Three equal pawls turn the ratchet wheel that charges a circuit breaker's spring: two are driven by a motor, one by a hand lever.

- Each hinges on a Ø8 pin in a driver 7 mm thick, whose end has a radius of 9 mm round the pin.
- Wheel: outside radius 70 mm, teeth 5 mm deep at 7.5° pitch, hardened. At the top of the motor's stroke the pin lies 68 mm beside and 47.5 mm below the wheel's axis. The stroke is 11 mm, upward.
- The wheel is 23 mm wide. The motor's two drivers work side by side, their middle planes 8 mm to either side of the wheel's.
- Push: up to 1760 N.
- A coil spring of 5.6 mm inside diameter presses the pawl toward the wheel, 23 mm above the pin, and needs something to centre it.
- More than 20 mm above the pin, the hand lever stands 5.5 mm to one side of the driver's middle plane.
- Greased, indoors.
- Quantity: 1200 a year.

A pawl beside its driver would twist the pin. This one forks over it instead: a foot 15 mm wide with a 7.4 mm slot, so tip, pin and driver push in one plane. The slot ends 10 mm above the pin and clears the driver's end by 1 mm.

From 16 mm upward, one side is cut back to 3.5 mm from the middle, which leaves 2 mm to the hand lever. The neck is then 11 mm wide.

The tip stands about 34 mm above the pin and reaches almost to the root of the tooth. At the top of the stroke it bears with its edge, so the push passes some 6 mm beside the middle of the neck. With the 4 mm hole for the spring's peg, that makes 40 MPa of plain pressure and 210 of bending. The cut-back and the hole also leave the neck's middle 3 mm to one side of the driver's plane, which adds 70. Mild steel yields at 235 MPa, well below these 320, so the pawl is milled from 42CrMo4. Only the tip is induction hardened and ground, since it rubs on hard teeth; the neck stays tough.

CAD program (CadQuery, mm):

```python
"""Pawl. Its foot forks the driver, so that tip, pin and driver push in one plane; its neck is set back on the side of the hand lever.

The origin lies on the pin's axis, with z up and the wheel toward -x.
"""

import cadquery as cq

pawl_t = 7
fork_w, fork_gap, fork_throat, fork_top, pawl_pin_d = 15, 7.4, 10, 16, 8
pawl_tip = [(7, 31.5), (-3.8, 34.3)]
pawl_peg = 23

heel, toe = pawl_tip
pawl_blank = (
    cq.Workplane("XZ")
    .circle(pawl_pin_d)
    .extrude(fork_w / 2, both=True)
    .union(
        cq.Workplane("XZ")
        .polyline([(-4, 0), (7, 0), heel, toe, (0.6, 23)])
        .close()
        .extrude(fork_w / 2, both=True)
    )
)

# Rounds the inside corners of the outline, as a cutter leaves them.
pawl_blank = pawl_blank.edges("|Y").filter(lambda e: 1 < e.Center().z < 24).fillet(3.5)
pawl_blank = pawl_blank.edges("|Y").edges(">Z").fillet(0.3)

pin_hole = cq.Workplane("XZ").circle(pawl_pin_d / 2).extrude(fork_w, both=True)
peg_hole = cq.Workplane("YZ").center(0, pawl_peg).circle(4 / 2).extrude(fork_w, both=True)

fork_slot = (
    cq.Workplane("YZ")
    .center(0, (fork_throat - fork_top) / 2)
    .rect(fork_gap, fork_throat + fork_top)
    .extrude(fork_w, both=True)
)
neck_setback = (
    cq.Workplane("YZ")
    .center((pawl_t / 2 + fork_w) / 2, 2 * fork_top)
    .rect(fork_w - pawl_t / 2, 2 * fork_top)
    .extrude(fork_w, both=True)
    .edges("|X")
    .fillet(1)
)

result = pawl_blank.cut(pin_hole).cut(peg_hole).cut(fork_slot).cut(neck_setback)
```
